- One of two rails that carry an avionics tray in an aircraft's pod.
- Datum: front face of the front bulkhead; heights from the tray's underside.
- The rail crosses three frames and is fixed in each: 0 to 3, 166.5 to 169.5 and 301 to 304 mm. It goes in lengthwise from the front.
- Another frame closes against the bulkhead's front face, so nothing may stand proud there.
- Two M3 screws come down through the tray at 78 and 184 mm. The tray must come out again for service.
- A fuel tank lies 22 mm below the tray.
- The loaded tray weighs 1.6 kg. A hard landing gives 4.6 g: 72 N, shared by both rails.
- Damp air, vibration from a petrol engine.
- 80 a year.

A straight bar with two threads is all this needs. I saw it from 8 mm square aluminium 6061. Square stock can't turn in its frames, gives the tray a flat seat and holds a thread without inserts.

The longest free span is 163.5 mm. With 36 N in its middle the moment is 1.47 N m. The first screw hole lies close to that point and leaves 5 of the 8 mm width, or 53 mm³, so the stress is 28 MPa. A smaller bar would also do for strength, but would leave little metal beside an M3 thread.

The length is 303.5 mm: half a millimetre behind the bulkhead's front face, and flush with the rear of the last frame. Both threads go right through, so chips and water fall out. The bar stays bare, since 6061 stands damp air well.

The model, in CadQuery:

```python
"""Tray rail.

Stations run aft (-y) from the aircraft's nose tip, and the bulkhead's front face is station 612. Heights (z) count from the bar's middle, so the tray's underside is at z = 4."""

import cadquery as cq

FRAME_PLATE = 3
NOSE_JOINT = 612
MAIN_FRAME = 914.5
RAIL = 8
TRAY_SCREWS = (690, 796)

RAIL_SPAN = (NOSE_JOINT + 0.5, MAIN_FRAME + FRAME_PLATE / 2)

rail = (
    cq.Workplane("XY", origin=(0, -RAIL_SPAN[1], 0))
    .box(RAIL, RAIL_SPAN[1] - RAIL_SPAN[0], RAIL, centered=(True, False, True))
    .faces(">Z")
    .workplane(origin=(0, 0, 0))
    .pushPoints([(0, -station) for station in TRAY_SCREWS])
    .hole(2 * 1.5)  # M3
)

result = rail
```
